- Drives the rope drum of a hand winch that lifts a press's table.
- Mates with a steel worm: one start, right-handed, module 2, pressure angle 20°, 24 mm pitch diameter, lead angle 4.8°. The axes cross at 90°, 44.1 mm apart.
- Ratio 32:1.
- Datum: the drum's seat face. A 29.96 mm hub passes through the wheel, and three M5 threads lie on a 21 mm radius. The worm's axis is 7 mm from the seat.
- Room: 22 mm from the seat to the frame, 5 mm of it for screw heads; 40 mm from the drum's axis to the frame's back.
- Load: 800 N on the rope at 31 mm radius, 3.6 turns for the full lift, a few times a day. Greased monthly.
- 600 a year.

A steel worm slides on these teeth under load, so the wheel is tin bronze, CuSn12. It is turned from hollow cast bar, drilled and hobbed on its bore, which keeps the teeth true to the hub.

The ratio gives 32 teeth; at module 2 the pitch radius is 32.1 mm and the outside 68 mm, clear of the frame's back. The face is 14 mm wide, centred on the worm.

The teeth run straight through at the worm's 4.8° instead of being throated. That shortens the contact, but the wheel needs no exact position along its axis, and slow hand use allows it. The tooth force is 800 x 31/32.1 = 772 N, roughly 76 MPa at the root if the whole face shares it.

The 30 mm bore centres on the hub, and three 5.5 mm holes take the screws that carry the torque.

CAD program (CadQuery, mm):

```python
"""Worm wheel, from the middle of its width: the drum's seat is at z = -7, and the screw heads lie on the face at z = 7."""

from math import acos, asin, cos, degrees, pi, radians, sin, tan
import cadquery as cq

WORM_MODULE = 2
WHEEL_TEETH = 32
WHEEL_W = 14
WORM_D = 24
PRESSURE_ANGLE, LEAD_ANGLE = 20, asin(WORM_MODULE / WORM_D)
WORM_LEAD = pi * WORM_MODULE / cos(LEAD_ANGLE)
WHEEL_R = WHEEL_TEETH * WORM_LEAD / (2 * pi)
WHEEL_BORE, WHEEL_SCREW_R, WHEEL_BACKLASH = 30, 21, 0.2
ORIGIN = (0, 0, 0)


def gear_outline(pitch_r, teeth, module, backlash):
    """Involute teeth of 20 degrees, the first on +x."""
    pressure = radians(PRESSURE_ANGLE)
    base, root, tip = pitch_r * cos(pressure), pitch_r - 1.25 * module, pitch_r + module
    start = max(base, root)
    radii = [start + (tip - start) * (k / 5) ** 1.5 for k in range(6)]

    def flank(r, tooth, side):
        roll = acos(min(base / r, 1))
        half = pi / (2 * teeth) - backlash / (2 * pitch_r) + tan(pressure) - pressure - tan(roll) + roll
        angle = 2 * pi * tooth / teeth + side * half
        return r * cos(angle), r * sin(angle)

    outline = cq.Workplane("XY").moveTo(*flank(root, 0, -1))
    for k in range(teeth):
        if root < base:
            outline = outline.lineTo(*flank(base, k, -1))
        outline = outline.spline([flank(r, k, -1) for r in radii[1:]], includeCurrent=True)
        outline = outline.threePointArc(flank(tip, k, 0), flank(tip, k, 1))
        outline = outline.spline([flank(r, k, 1) for r in radii[-2::-1]], includeCurrent=True)
        if root < base:
            outline = outline.lineTo(*flank(root, k, 1))
        outline = outline.threePointArc(flank(root, k + 0.5, 0), flank(root, k + 1, -1))
    return outline.close()


twist = degrees(WHEEL_W * tan(LEAD_ANGLE) / WHEEL_R)
top = cq.Workplane("XY", origin=(0, 0, WHEEL_W / 2))

result = (
    gear_outline(WHEEL_R, WHEEL_TEETH, WORM_MODULE, WHEEL_BACKLASH)
    .twistExtrude(WHEEL_W, twist)
    .translate((0, 0, -WHEEL_W / 2))
    .rotate(ORIGIN, (0, 0, 1), -twist / 2)
    .copyWorkplane(top)
    .hole(WHEEL_BORE)
    .edges("%CIRCLE")
    .edges(cq.selectors.RadiusNthSelector(0))
    .chamfer(0.6)
    .copyWorkplane(top)
    .polarArray(WHEEL_SCREW_R, 0, 360, 3)
    .hole(2 * 2.75)
)
```
